Covers the power connection on top of a 220 V motor and leads its cable out toward the driven end.

- Datum: a point on the middle of the housing's top; x runs toward the driven end.
- Housing: top 36 mm wide, from x = -14 to +35. Four M2 threads at x = -10.7 and +6.7, 11.5 mm to each side; they run through into the motor, so their screws have a sealing patch. A pin slot, 15 x 3.4 mm, at x = -9.2.
- Gasket: 1 mm rubber, to be held at 0.8.
- Inside: a contact tray 14.6 mm wide, x = -11.9 to +10.3, 6.4 mm high, and 11 mm from x = +6.4. An earth contact 3 mm across, at x = -2.2 and 9.5 mm to one side, 9.2 mm high. The tray's sleeve round it is 5.4 mm across and 6.4 mm high.
- Cable: axis 6 mm above the housing, in a rubber bush with a neck 8.2 mm across and 1.8 mm long.
- Height limit: 15 mm.
- IP65, about 100 °C, must not feed a fire.
- 50,000 a year.

It touches a hot housing and encloses live contacts, so I mould it in flame-retardant PBT-GF30. The 1.8 mm wall matches the bush's neck.

The tray and the earth contact set the inside. The cap is 28 x 29 mm and 12.2 mm high, and stands 13 mm above the housing with its gasket. The roof is chamfered to 20.5 mm wide, which still clears the earth contact. At the rear, where the tray is low, it steps down to 7.6 mm.

All four screws clamp at that 7.6 mm level, the rear pair on the ledge and the front pair in notches open to the side and the front. One screw length therefore serves all. Each clamps through a foot that stands 0.8 mm below the rim, so the gasket's squeeze doesn't depend on the screwdriver.

The mould opens downward, and one sliding pin forms the 8 mm cable hole. The front corners are cored against sink marks up to 5.8 mm above the rim, which leaves 1.8 mm under the notches' floor. Both notches run on through the front face at the 7.6 mm level. If they ended just past the screws' heads, the cap would be solid and nearly 5 mm thick over the cores, against walls of 1.8 mm, and would sink there. The notches' inner side is 9 mm from the middle, which leaves a 1.5 mm wall beside the inside.

The model, in CadQuery:

```python
"""Power cap. Z = 0 is its rim, which stands 0.8 above the housing's top."""

from math import radians, tan
import cadquery as cq

DRAFT = 1
PIN_DRAFT = 0.5
LEAD_IN = 0.3
M2_CLEAR = 2.4
GASKET_FITTED = 0.8
GASKET_LAND = 1.5
CAP_L, CAP_W, CAP_H, CAP_ROOF_W, CAP_LEDGE_H, CAP_LEDGE_L, CAP_R = 28, 29, 12.2, 20.5, 7.6, 6.5, 1
CAP_SCREWS_X, CAP_SCREW_Y, CAP_NOTCH_W, CAP_EXIT_D, CAP_EXIT_H = (-10.7, 6.7), 11.5, 5, 8, 5.2
CAP_SCREWS = [(x, side * CAP_SCREW_Y) for x in CAP_SCREWS_X for side in (-1, 1)]
CAP_WALL, CAP_FOOT_D, CAP_BOSS_WALL, CAP_CORE_D, CAP_CORE_IN = 1.8, 4, 1.5, 3, 3.3
CAP_CORES = [(CAP_L / 2 - CAP_CORE_IN, side * (CAP_W / 2 - CAP_CORE_IN)) for side in (-1, 1)]


def rounded_rect(length, width, radius):
    return cq.Sketch().rect(length, width).vertices().fillet(radius).reset()


def cap_room():
    """The power cap's inside at its open face, between the four screw bosses."""
    rear, front = CAP_FOOT_D / 2 + GASKET_LAND, CAP_NOTCH_W / 2 + CAP_BOSS_WALL
    room = cq.Sketch().rect(CAP_L - 2 * CAP_WALL, CAP_W - 2 * CAP_WALL)
    for x, boss in ((CAP_SCREWS_X[0] - rear, rear), (CAP_SCREWS_X[1] + front, front)):
        corners = [(x, side * (CAP_SCREW_Y + boss)) for side in (-1, 1)]
        room = room.push(corners).face(rounded_rect(4 * boss, 4 * boss, boss), mode="s").reset()
    return room.vertices("<X or >X or <Y or >Y").fillet(CAP_R).reset()


def cap_body(plan, inset):
    """A plan raised to the cap's chamfered roof and stepped down to its ledge."""
    corner = inset * tan(radians(22.5))
    side = [(CAP_W / 2, 0), (CAP_W / 2, CAP_LEDGE_H - inset - corner - LEAD_IN), (CAP_ROOF_W / 2 - corner, CAP_H - inset)]
    step = CAP_LEDGE_L - CAP_L / 2 + inset
    profile = (
        cq.Workplane("YZ")
        .polyline(side + [(-y, z) for y, z in side[::-1]])
        .close()
        .extrude(CAP_L, both=True)
    )
    ledge = (
        cq.Workplane("XZ")
        .polyline([(-CAP_L, CAP_LEDGE_H - inset), (step, CAP_LEDGE_H - inset), (step + LEAD_IN, CAP_H), (-CAP_L, CAP_H)])
        .close()
        .extrude(CAP_W, both=True)
    )
    return cq.Workplane("XY").placeSketch(plan).extrude(CAP_H, taper=DRAFT).intersect(profile).cut(ledge)


cap = cap_body(rounded_rect(CAP_L, CAP_W, CAP_R), 0).cut(cap_body(cap_room(), CAP_WALL))

# The front screws' notches run on through the front face, so that no thick corner stands over the cores
notch = (
    cq.Workplane("XY", origin=(CAP_SCREWS_X[1] - CAP_NOTCH_W / 2 + CAP_L / 2, CAP_SCREW_Y + CAP_NOTCH_W / 2, CAP_LEDGE_H))
    .placeSketch(rounded_rect(CAP_L, 2 * CAP_NOTCH_W, CAP_NOTCH_W / 2))
    .extrude(CAP_H, taper=-DRAFT)
)
cap = cap.cut(notch).cut(notch.mirror("XZ"))

# Each screw clamps through a foot, which sets the gasket's squeeze
screws = cq.Workplane("XY", origin=(0, 0, -GASKET_FITTED)).pushPoints(CAP_SCREWS)
pin = cq.Solid.makeCone(M2_CLEAR / 2 + CAP_LEDGE_H * tan(radians(PIN_DRAFT)), M2_CLEAR / 2, GASKET_FITTED + CAP_LEDGE_H)
cap = cap.union(screws.circle(CAP_FOOT_D / 2).extrude(GASKET_FITTED))
for x, y in CAP_SCREWS:
    cap = cap.cut(cq.Workplane(obj=pin.translate(cq.Vector(x, y, -GASKET_FITTED))))

# The front corners are cored out
cores = cq.Workplane("XY").pushPoints(CAP_CORES).circle(CAP_CORE_D / 2).extrude(CAP_LEDGE_H - CAP_WALL, taper=DRAFT)
cable_exit = cq.Workplane("YZ", origin=(CAP_L / 2, 0, CAP_EXIT_H)).circle(CAP_EXIT_D / 2).extrude(-2 * CAP_WALL)

result = cap.cut(cores).cut(cable_exit)
```
